A small motor's rotor has to be balanced at both ends by adding epoxy putty (2.8 g/cm³), and nothing on it can hold the putty yet. Design the piece that does, for 10,000 a year. At each end the steel core has a flat face 42 mm across, with a hub of 26 mm diameter that stands out 2.5 mm. Magnets surround the core from 21.5 to 24.7 mm radius and end level with that face. Over its bandage the rotor measures 50 mm, and it is pushed through a 51 mm bore. Each end should allow a correction of at least 5 g mm. Speed is 3,000 rpm.

The piece lies against the ends of the magnets, where steel would short-circuit part of their flux. So it is aluminium, stamped from 2 mm sheet. The 26.2 mm bore centres it on the hub, and at 48 mm outside it stays within the bandage and passes the bore safely.

Putty goes into twelve holes of 5 mm on a 37 mm circle. They lie wholly over the core's flat face, which gives each hole a floor. One filled hole holds 0.11 g at 18.5 mm, or 2 g mm, and three neighbours together correct 5.6 g mm. The 30 degree spacing lets the balancer come close to any direction, and partly filled holes do the rest.

A full ring of holes is itself balanced, and 4.6 mm of metal between neighbours is easy to punch. The disc is glued to the core's face.

The model, in build123d:

```python
"""Balance disc."""

import math
from build123d import *

COLLAR_D = 26
DISC_D, DISC_T, DISC_PLAY, DISC_HOLES, DISC_HOLE, DISC_PCD = 48, 2, 0.2, 12, 5, 37  # putty in the holes of a disc makes up for 5.6 g mm
CORE_HUB_D = COLLAR_D


def polar(radius, degrees):
    return radius * math.cos(math.radians(degrees)), radius * math.sin(math.radians(degrees))


DISC_SPOTS = [polar(DISC_PCD / 2, 360 / DISC_HOLES * k) for k in range(DISC_HOLES)]

with BuildPart() as disc:
    with BuildSketch():
        Circle(DISC_D / 2)
        Circle((CORE_HUB_D + DISC_PLAY) / 2, mode=Mode.SUBTRACT)
        with Locations(*DISC_SPOTS):
            Circle(DISC_HOLE / 2, mode=Mode.SUBTRACT)
    extrude(amount=DISC_T)

result = disc.part
```
